A server heatsink needs a plate that takes 450 W from a processor lid, 94 by 66 mm, into eight heat pipes and a fin block on its top; the origin is in the contact face, over the lid's centre, x along the air, z up. Six D-shaped pipe legs, 6.7 wide and 4.5 high, slide in along y, flats in the contact face, at x ±6, ±18 and ±54.4, and turn up behind y 34; two drop in from above at x ±34.5, y −26.4 to 30. M5 studs at (±34.5, ±40.5) each pull 500 N through a nut seated at z 5.5, where a holder has 2 mm pegs (6.8 inboard, 4.7 outward; 5 outboard, 4.6 inward), a hook swings at x 41 to 46 beyond y 44, and a clip needs a notch 4.9 wide, 3.25 inboard, in to y 47.6; 20,000 a year, flat within 0.1.

Six straight grooves along y suit an extrusion, so the plate is sawn from a grooved 6063-T6 profile, milled on both sides and nickel plated so that solder wets it.

The grooves are 6.8 mm wide, which leaves 0.05 mm of solder each side of a leg. A profile holds such a width only to about ±0.15 mm, so they are extruded undersize, 6 mm wide, and milled to size with the 6.8 mm ball cutter that makes the top grooves. A blind channel in each crown holds paste clear of the pipe while it slides in. At 6.5 mm thick, 1.3 mm of metal remains above the channels and 1.95 mm below the two top grooves. The face is skimmed by 0.15 mm after soldering, for flatness. The model shows the plate as skimmed: it is first milled 6.65 mm thick, with the six grooves 4.55 mm deep, so that a 4.5 mm leg lies level with the face.

The plate ends at y = 35.5, since the pipes must rise there, and two ears 18.5 mm wide carry the rear nuts. Between the nut's seat and the relief below, an ear is 3.7 mm thick. Its root bends at about 500 × 5/(13.3 × 3.7²/6) = 82 MPa, against a yield of about 200.

The stud holes are 5.8 mm, countersunk from below to find the studs. Pockets under the peg holes leave room for staked heads.

The model, in CadQuery:

```python
"""Base."""

import math

import cadquery as cq

WIDTH = 126.8
DEPTH = 97.8
STUD_X, STUD_Y = 34.5, 40.5  # LGA7529 bolster plate
STUD_HOLE, STUD_LEAD = 5.8, 0.5  # countersunk from below to find the stud
FRONT = -DEPTH / 2
PIPE_D = 6
SKIM = 0.15
LOW_X, MID_X, END_X = 6, 18, 54.4
FLAT_W = 6.7
FLAT_H = 4.5
BASE_T, KEY_CHAMFER = 6.5, 1.5
BASE_REAR, EAR_IN, EAR_OUT, EAR_ROOT = 35.5, 25.5, 44, 4  # two ears carry the rear nuts
GROOVES = [s * x for x in (LOW_X, MID_X, END_X) for s in (-1, 1)]
GROOVE_W, GROOVE_AXIS = 6.8, FLAT_H - FLAT_W / 2  # 0.05 of solder all round a leg
GROOVE_Z = GROOVE_AXIS - SKIM
CHANNEL, CHANNEL_D, CHANNEL_DEPTH = (-38, 32), 2.5, 0.8  # holds solder paste in each crown while the pipe slides in
CHANNEL_Z = GROOVE_Z + GROOVE_W / 2 + CHANNEL_DEPTH - CHANNEL_D / 2
TOP_GROOVE = (-26, 28)  # centres of the round ends of the grooves for the front heat pipes
SEAT_Z, RELIEF_Z, STAKE_Z = 5.5, 1.8, 3.6  # floors of the pockets at each stud
POCKET_R, NOTCH_R = 2.5, 1.5
EDGE = FRONT + STUD_Y
SEAT = (-10.2, 9.4, 8.3)
WIRE_NOTCH = (-11.6, -3.2, -3.1)
CLIP_NOTCH = (0.8, 5.7, EDGE + 1.3)  # for a clip of the LGA7529 processor carrier
RELIEF = (-7.8, 9.4, 7.4)  # underside, clears the bolster plate
PEGS = [(6.8, -4.7), (-5, 4.6)]
PEG_HOLE = 2.1
STAKE_BORE = 5.2
STAKE_POCKET = (PEGS[0][0] - STAKE_BORE / 2, PEGS[0][0] + STAKE_BORE / 2, PEGS[0][1] + STAKE_BORE / 2)
CORNERS = [(-1, -1), (1, -1), (1, 1), (-1, 1)]


def at_stud(corner, x, y):
    return corner[0] * (STUD_X - x), corner[1] * (STUD_Y - y)


def edge_pockets(pocket, radius, z, height):
    """At every stud, a pocket that is open to the base's edge."""
    (x0, y0), (x1, y1) = at_stud((1, 1), pocket[0], EDGE - PIPE_D), at_stud((1, 1), *pocket[1:])
    return (
        cq.Workplane(origin=((x0 + x1) / 2, (y0 + y1) / 2, z))
        .rect(abs(x1 - x0), abs(y1 - y0))
        .extrude(height)
        .edges("|Z")
        .fillet(radius)
        .mirror("YZ", union=True)
        .mirror("XZ", union=True)
    )


def stud_bores(x, y, d, height):
    """At every stud, a round bore from below."""
    return (
        cq.Workplane()
        .pushPoints([at_stud(corner, x, y) for corner in CORNERS])
        .circle(d / 2)
        .extrude(height)
    )


def ball_cut(d, ends):
    """What a ball of diameter d sweeps along y."""
    r, k = d / 2, d / 2 * math.sqrt(0.5)
    return (
        cq.Workplane()
        .moveTo(0, ends[0] - r)
        .threePointArc((k, ends[0] - k), (r, ends[0]))
        .lineTo(r, ends[1])
        .threePointArc((k, ends[1] + k), (0, ends[1] + r))
        .close()
        .revolve(360, (0, 0, 0), (0, 1, 0))
    )


channel, trough = ball_cut(CHANNEL_D, CHANNEL), ball_cut(GROOVE_W, TOP_GROOVE)

base = (
    cq.Workplane()
    .polyline(
        [
            (-WIDTH / 2, FRONT),
            (WIDTH / 2 - KEY_CHAMFER, FRONT),  # marks pin 1
            (WIDTH / 2, FRONT + KEY_CHAMFER),
            (WIDTH / 2, BASE_REAR),
            (EAR_OUT, BASE_REAR),
            (EAR_OUT, -FRONT),
            (EAR_IN, -FRONT),
            (EAR_IN, BASE_REAR),
            (-EAR_IN, BASE_REAR),
            (-EAR_IN, -FRONT),
            (-EAR_OUT, -FRONT),
            (-EAR_OUT, BASE_REAR),
            (-WIDTH / 2, BASE_REAR),
        ]
    )
    .close()
    .extrude(BASE_T)
    .edges("|Z")
    .edges(cq.selectors.BoxSelector((-EAR_OUT - 1, BASE_REAR - 1, 0), (EAR_OUT + 1, BASE_REAR + 1, BASE_T)))
    .fillet(EAR_ROOT)
)

# grooves for the six rear-bend pipes
base = base.cut(
    cq.Workplane("XZ")
    .pushPoints([(x, 0) for x in GROOVES])
    .slot2D(2 * GROOVE_Z + GROOVE_W, GROOVE_W, 90)
    .extrude(DEPTH / 2, both=True)
)
for x in GROOVES:
    base = base.cut(channel.translate((x, 0, CHANNEL_Z)))

# grooves for the two front heat pipes
base = base.cut(
    cq.Workplane(origin=(0, 0, BASE_T))
    .pushPoints([(s * STUD_X, sum(TOP_GROOVE) / 2) for s in (-1, 1)])
    .slot2D(TOP_GROOVE[1] - TOP_GROOVE[0] + GROOVE_W, GROOVE_W, 90)
    .extrude(-GROOVE_AXIS)
)
for s in (-1, 1):
    base = base.cut(trough.translate((s * STUD_X, 0, BASE_T - GROOVE_AXIS)))

base = base.cut(edge_pockets(WIRE_NOTCH, NOTCH_R, 0, BASE_T))
base = base.cut(edge_pockets(CLIP_NOTCH, NOTCH_R, 0, BASE_T))
base = base.cut(stud_bores(0, 0, STUD_HOLE, BASE_T))
for peg in PEGS:
    base = base.cut(stud_bores(*peg, PEG_HOLE, BASE_T))

base = base.cut(edge_pockets(SEAT, POCKET_R, SEAT_Z, BASE_T - SEAT_Z))
base = base.cut(edge_pockets(RELIEF, POCKET_R, 0, RELIEF_Z))

lead = cq.Workplane(obj=cq.Solid.makeCone(STUD_HOLE / 2 + STUD_LEAD, STUD_HOLE / 2, STUD_LEAD))
for corner in CORNERS:
    base = base.cut(lead.translate((*at_stud(corner, 0, 0), RELIEF_Z)))

# room for the staked heads; the outer one is open to the edge
base = base.cut(edge_pockets(STAKE_POCKET, POCKET_R, 0, STAKE_Z))
base = base.cut(stud_bores(*PEGS[1], STAKE_BORE, STAKE_Z))

result = base
```
